- Pushes bolts out of a press's last die: a rocking carrier swings this track against a roller, whose lever drives the ejector pin.
- Datum: rocker axis, in the carrier's frame (x, z). With the press fully back, that frame is turned 30° anticlockwise.
- Carrier: slot 63.2 wide; pin 35 in diameter at (62.9, 205.6); flat seat at x = 155, z = −40 to 35; M20 thread along x at z = 0.
- Lever: pivot at (−195, 330) in fixed directions. Roller 90 in diameter, 62 wide, 200 from the pivot, 12° below level at mid-swing. The pin acts 400 above the pivot.
- Rocker drive: arm 320, hanging; rod 3,165; throw 160 about (−3,095, 730), at 111° with the press back, turning clockwise.
- Pin motion: 6 mm between 177° and 195° of crank, then on to 160 in all.
- Tilt of up to 3° for other lengths.
- Pin load 30 kN, twice a second. 20 a year.

The pin's motion defines the working edge. For each rocker angle I place the roller where the lever must be, and the curve touches all those circles. The first 6 mm shows as a small step before the long lift.

The roller is at half the pin's arm, so 30 kN becomes at least 60 kN. On a nearly straight stretch, contact reaches 0.418 x √(60,000 x 210,000/(62 x 45)) = 890 N/mm². That calls for a hard skin on a tough core.

The hardest place is the crest of the small step, where the first 6 mm end. There the push lies 25° off square to the lever, so 60 kN becomes 66. If the pin sped up and slowed down alike, the edge would bulge there with a radius of only about 21 mm, which with the roller's 45 acts as 14.3. With the full pin load, contact would be 0.418 x √(66,000 x 210,000/(62 x 14.3)) = 1,650 N/mm², and the crest would pit in any steel that I could use here.

So between 177° and 195° the pin speeds up over the first third of the rocker's turn and slows over the rest. That eases the bulge to a radius of about 44 mm, which acts as 22.2, and contact comes down to 0.418 x √(66,000 x 210,000/(62 x 22.2)) = 1,330 N/mm². A nitrided skin stands only about 1,250 for long, so I take 16MnCr5, case-hardened to 60 HRC, which stands about 1,500. It distorts more in hardening than a nitrided steel, so the curve is ground afterwards.

The track is 63 mm wide, 0.2 under its slot, and hangs on a 35 mm eye. A toe 30 mm thick bears on the seat under the M20 screw. The screw's hole is a slot 7 mm longer than it is wide, since a 3° tilt shifts the toe along its seat by about 5 to 6 mm.

It is milled from the block as one outline, and case-hardened. Then the curve and the sides are ground and the eye is honed.

The part in CadQuery (millimetres):

```python
"""Trimming track."""

import math
import cadquery as cq

KICK = 160
BOLT_LENGTH = 152
KICK_PROUD = 8
CRANK = (-2000, 0)
KICK_PIVOT, KICK_ROCKER, KICK_THROW, KICK_ARM, KICK_ROD, KICK_PHASE = (900, -400), (1095, -730), 160, 320, 3165, 111


def polar(r, angle, about=(0, 0)):
    return about[0] + r * math.cos(math.radians(angle)), about[1] + r * math.sin(math.radians(angle))


def bearing_of(a, b):
    return math.degrees(math.atan2(b[1] - a[1], b[0] - a[0]))


def swung(p, angle, about=(0, 0)):
    return polar(math.dist(p, about), bearing_of(about, p) + angle, about)


def eased(v, knee, width):
    """v up to the knee and level beyond it, blended over the width."""
    t = min(max(v - knee + width / 2, 0), width)
    return min(v, knee - width / 2) + t - t * t / (2 * width)


def touching(centre, values, radius):
    """Where a roller touches its track, which lies to the right of its centre's path."""
    return [polar(radius, bearing_of(centre(v - 0.01), centre(v + 0.01)) - 90, centre(v)) for v in values]


def elbow(a, ra, b, rb, side):
    """The joint of two links from a and b; side 1 lies to the left of the line from a to b."""
    d = math.dist(a, b)
    return polar(ra, bearing_of(a, b) + side * math.degrees(math.acos((ra * ra + d * d - rb * rb) / (2 * ra * d))), a)


ROLLER_R = 45
KICK_ROLLER = polar(200, -12)
KICK_SWING = math.degrees(math.asin(KICK / 2 / -KICK_PIVOT[1]))
TRACK_TURN = 30
TRACK_PIN = polar(215, 73)
TRACK_WIDTH = 63
TRACK_SEAT, TOE_END, TOE_SLOT = 155, -40, 7
TRACK_EYE = 35
TRIM_KICK, TRIM_TIME = 6, (177, 195)  # the last station's first short kick, and its crank angles
TRACK_SCREW_SEAT, TRACK_SCREW_HOLE = TRACK_SEAT + 30, 22


def kick_pins(q):
    pin = polar(KICK_THROW, KICK_PHASE - q, CRANK)
    return pin, elbow(pin, KICK_ROD, KICK_ROCKER, KICK_ARM, -1)


KICK_ARM_WAY = bearing_of(KICK_ROCKER, kick_pins(0)[1])
ROCKING = [bearing_of(KICK_ROCKER, kick_pins(q)[1]) - KICK_ARM_WAY for q in range(360)]


def kick_swing(rock, trim=0, stroke=BOLT_LENGTH + KICK_PROUD):
    """Of a kick lever, with the rocker turned so far from where it stands with the press fully back. Whatever the stroke, its forward end stays."""
    share, (start, end) = 2 * trim / stroke, [ROCKING[q] for q in TRIM_TIME]
    left = min(max((rock - end) / (start - end), 0), 1)  # of the rocker's turn during the short kick
    waiting = (3 * left ** 2 - left ** 6) / 2  # the pin speeds up over the first third and slows over the rest, which keeps the crest's radius above 40
    back = eased(rock / -min(ROCKING), 1 - share, 1.2) + share * waiting + 1
    return KICK_SWING * (1 - back * stroke / KICK)


def kick_roller_at(rock, swing):
    """In the frame of the tracks."""
    x, z = swung(KICK_ROLLER, swing(rock))
    return swung((KICK_PIVOT[0] + x - KICK_ROCKER[0], KICK_PIVOT[1] + z - KICK_ROCKER[1]), -rock - TRACK_TURN)


swing = lambda rock: kick_swing(rock, TRIM_KICK)

curve = touching(lambda rock: kick_roller_at(rock, swing), range(round(min(ROCKING)) - 1, round(max(ROCKING)) + 3), ROLLER_R)
under, over = TRACK_SEAT, TRACK_SCREW_SEAT

track = (
    cq.Workplane("XZ", origin=(0, TRACK_WIDTH / 2, 0))
    .spline(curve)
    .lineTo(over, 28)
    .lineTo(over, TOE_END)
    .lineTo(under, TOE_END)
    .lineTo(under, 50)
    .lineTo(15, 165)
    .lineTo(15, 240)
    .close()
    .extrude(TRACK_WIDTH)
)
for x, z, radius in [(over, 28, 10), (under, 50, 15), (15, 165, 10)]:
    track = track.edges(cq.selectors.NearestToPointSelector((x, 0, z))).fillet(radius)

eye = cq.Workplane("XZ").pushPoints([TRACK_PIN]).circle(TRACK_EYE / 2).extrude(TRACK_WIDTH, both=True)
slot = (
    cq.Workplane("YZ", origin=(under, 0, 0))
    .center(0, -TOE_SLOT / 2)
    .slot2D(TOE_SLOT + TRACK_SCREW_HOLE, TRACK_SCREW_HOLE, 90)
    .extrude(over - under)
)

result = track.cut(eye).cut(slot)
```
